Between the worm of a mains hour meter and its row of digit wheels runs this wheel, one turn in 36 s, which must move the first digit by a tenth of a turn each time round and lock it otherwise. It turns on a 1.2 mm shaft; from its side toward the digits, an eight-tooth pinion of module 0.6 and 3.1 mm tip radius, 8.4 mm from the shaft, reaches in to 1.43 mm with four long teeth and 0.48 mm with four short ones, and a thrust washer lies at 5.0 mm. The first digit wheel ends 0.2 mm short of that side, and this wheel's hub bears on it. On the opposite side the worm crosses at 3.9 mm, its axis 8.6 mm from the shaft: single start, 1.885 mm pitch, 20° flanks, radius 2.0 mm at the root and 3.05 mm at the tip, thread 0.61 mm thick at 2.6 mm, one turn in 1.8 s. A jam can put 16 mN·m on the wheel; −10 to 50 °C, 100,000 a year.

36 s over 1.8 s makes twenty teeth, and with the worm's pitch that is module 0.6. Acetal suits a slow sliding mesh and moulds accurately; red makes the moving wheel easy to tell.

The worm's thread is thin, only 0.61 mm of a 1.885 mm pitch. The wheel's teeth can therefore be full, about 1.05 mm. The 0.2 mm that remains lets straight teeth run against a thread that leans 6.6°, so the mould needs no helical core. In a jam the teeth see 16 / 6 = 2.7 N.

The side toward the digits has two driving teeth up to 0.75 mm and then a locking ring with one notch. The pinion's long teeth ride on this ring, and its short ones stay clear of it. Ring and worm teeth share one outside radius, 6.37 mm. The body is cored to a 1.2 mm web round a 3 mm hub.

The model, in CadQuery:

```python
"""Input wheel. Its teeth are full, as the worm's thread is thin."""

from math import acos, cos, degrees, pi, radians, sin, tan
import cadquery as cq

DRAFT = 0.5
SHAFT_D = 1.2
SHAFT_PLAY = 0.08
WHEEL_D = 14
RING_AT = 0.75
DRUM_AT = 1.5
HUB_OUT = 0.2
RING_R = 6.37
COUNT_M = 0.6
WHEEL_TEETH = 20
SHIFT = 0.3
COUNT_THIN = 0.05
CORE_D, WEB, WHEEL_HUB = 8.4, 1.2, 3
RED_W = 5
TOOTH = 360 / WHEEL_TEETH


def polar(r, angle):
    return r * cos(radians(angle)), r * sin(radians(angle))


def gear(module, count, shift, tip, thin):
    """Involute teeth of 20 degrees, the first on +x, thinned by so many modules for backlash."""
    r, alpha = module * count / 2, radians(20)
    base, root = r * cos(alpha), r - module * (1.25 - shift)
    thick = module * (pi / 2 + 2 * shift * tan(alpha) - thin)
    middle = (base + tip) / 2
    at_foot, at_middle, at_tip = (
        degrees(thick / 2 / r + tan(alpha) - alpha - tan(acos(base / p)) + acos(base / p))
        for p in (base, middle, tip)
    )
    outline = cq.Workplane("XY").moveTo(*polar(root, -at_foot))
    for a in (360 * k / count for k in range(count)):
        outline = (
            outline.lineTo(*polar(base, a - at_foot))
            .threePointArc(polar(middle, a - at_middle), polar(tip, a - at_tip))
            .threePointArc(polar(tip, a), polar(tip, a + at_tip))
            .threePointArc(polar(middle, a + at_middle), polar(base, a + at_foot))
            .lineTo(*polar(root, a + at_foot))
            .threePointArc(polar(root, a + 180 / count), polar(root, a + 360 / count - at_foot))
        )
    return outline.close()


def sector(half, height):
    points = [(0, 0), polar(WHEEL_D, -half), (WHEEL_D, 0), polar(WHEEL_D, half)]
    return cq.Workplane("XY").polyline(points).close().extrude(height)


def wheel_teeth(height, shift=-SHIFT, thin=COUNT_THIN):
    """Twenty teeth with a gap on +x, to be cut to the locking ring's diameter."""
    teeth = gear(COUNT_M, WHEEL_TEETH, shift, RING_R + 0.2, thin).extrude(height)
    return teeth.rotate((0, 0, 0), (0, 0, 1), TOOTH / 2)


def carry_wheel(rim, width):  # notch, driving teeth and coring
    """Gives a wheel the side that faces the next higher one, a locking ring with a notch between two driving teeth, and cores it out round its hub."""
    notch = sector(TOOTH / 2, DRUM_AT).cut(wheel_teeth(DRUM_AT))
    driving_teeth = wheel_teeth(RING_AT).intersect(sector(TOOTH, RING_AT))
    around = cq.Workplane("XY").circle(WHEEL_D / 2).extrude(RING_AT).cut(driving_teeth)
    core = cq.Workplane("XY").circle(CORE_D / 2).extrude(width - WEB, taper=DRAFT)
    hub = cq.Workplane("XY", origin=(0, 0, -HUB_OUT)).circle(WHEEL_HUB / 2).extrude(HUB_OUT + width)
    return (
        rim.cut(notch)
        .cut(around)
        .cut(core)
        .union(hub)
        .faces(">Z")
        .workplane(origin=(0, 0, 0))
        .hole(SHAFT_D + SHAFT_PLAY)
    )


gaps = (
    cq.Workplane("XY")
    .circle(WHEEL_D / 2)
    .extrude(RED_W)
    .cut(wheel_teeth(RED_W, 0, -0.18))
    .translate((0, 0, DRUM_AT))
)
rim = cq.Workplane("XY").circle(RING_R).extrude(RED_W).cut(gaps)

result = carry_wheel(rim, RED_W)
```
